Four upright posts keep a robot's lifting table from shifting sideways, and each slides in a guide fixed to the frame's 8 mm side wall, whose inner face is 48 mm from the post's axis. The guide holds a plain bush for the 24.6 mm post (25 mm inside, 28 mm outside, 25 long) and also ends the 60 mm stroke: a 38 mm flange on the post lands on its top, and a 36 mm collar strikes its underside 62 mm lower, with up to 5 kN either way. Screws come from outside through 9 mm holes, 32 mm apart across and 40 mm in height, centred 31 mm below the top, with two 6 mm dowels 32 mm apart at mid-height. A hard stop adds 0.7 kN sideways; 800 a year.

The two stops fix the height at 62 mm, and the wall fixes how far the bore stands out, so this is a solid bracket. I mill it from aluminium 6061, 56 mm wide and 70 mm deep, which leaves 8 mm of metal on the far side of the bore. The two free corners are chamfered by 10 mm.

One 28 mm bore runs right through. The bush fills only its top 25 mm, and below that the post runs free. With 0.4 mm of play in so short a bush, the post can lean 16 mrad before it binds.

At the stops, 5 kN at 48 mm makes 240 Nm. Taken about the lower edge, with the upper screws 51 mm away, that is about 2.4 kN a screw. The M8 threads are 16 mm deep for that reason. The dowel holes, 10 mm deep, set the position, so the screws only clamp.

The model, in FreeCAD:

```python
"""Guide block. The post's axis is z, the wall at +x; the post's flange lands on z = 0."""

import FreeCAD as App
import Part
from FreeCAD import Vector

WALL_X = 290
TABLE_Z = 183
POST_X = 242
POST_FLANGE_T = 8
GUIDE_W = 56
GUIDE_DEEP = 70
GUIDE_H = 62
GUIDE_BORE = 28
GUIDE_SCREWS = (32, 40)
GUIDE_DOWEL = 6
GUIDE_Z = TABLE_Z - POST_FLANGE_T
GUIDE_SCREW_Z = GUIDE_Z - GUIDE_H / 2
PITCH = {3: 0.5, 4: 0.7, 5: 0.8, 6: 1, 8: 1.25, 10: 1.5, 12: 1.75}
TAP_DRILL = {3: 2.5, 4: 3.3, 5: 4.2, 6: 5, 8: 6.8, 10: 8.5, 12: 10.2}


def corners(a, b, about=(0, 0)):
    """Four points, or two if b is 0."""
    return [(about[0] + i * a / 2, about[1] + j * b / 2) for i in (-1, 1) for j in ((-1, 1) if b else (0,))]


def drill(part, points, d, x, depth):
    """Blind holes at (y, z) points, from the face at x toward -x."""
    for y, z in points:
        part = part.cut(Part.makeCylinder(d / 2, depth, Vector(x, y, z), Vector(-1, 0, 0)))
    return part


def tap(part, points, d, x, depth):
    """Blind tapped holes, drilled three pitches deeper."""
    part = drill(part, points, d, x, depth)
    return drill(part, points, TAP_DRILL[d], x, depth + 3 * PITCH[d])


def rims(part, *rounds):
    """The circular edges of the given diameters and heights."""
    return [e for e in part.Edges if isinstance(e.Curve, Part.Circle) for d, z in rounds if abs(2 * e.Curve.Radius - d) < 0.01 and abs(e.Curve.Center.z - z) < 0.01]


wall, middle = WALL_X - POST_X, (0, GUIDE_SCREW_Z - GUIDE_Z)
back, side, bevel = wall - GUIDE_DEEP, GUIDE_W / 2, 10

outline = Part.makePolygon([
    Vector(wall, -side, -GUIDE_H),
    Vector(wall, side, -GUIDE_H),
    Vector(back + bevel, side, -GUIDE_H),
    Vector(back, side - bevel, -GUIDE_H),
    Vector(back, -side + bevel, -GUIDE_H),
    Vector(back + bevel, -side, -GUIDE_H),
    Vector(wall, -side, -GUIDE_H),
])
part = Part.Face(outline).extrude(Vector(0, 0, GUIDE_H))
part = part.cut(Part.makeCylinder(GUIDE_BORE / 2, GUIDE_H + 2, Vector(0, 0, -GUIDE_H - 1)))
part = part.makeChamfer(0.5, rims(part, (GUIDE_BORE, 0), (GUIDE_BORE, -GUIDE_H)))
part = tap(part, corners(*GUIDE_SCREWS, middle), 8, wall, 16)
part = drill(part, corners(GUIDE_SCREWS[0], 0, middle), GUIDE_DOWEL, wall, 10)

result = part
Part.show(result)
```
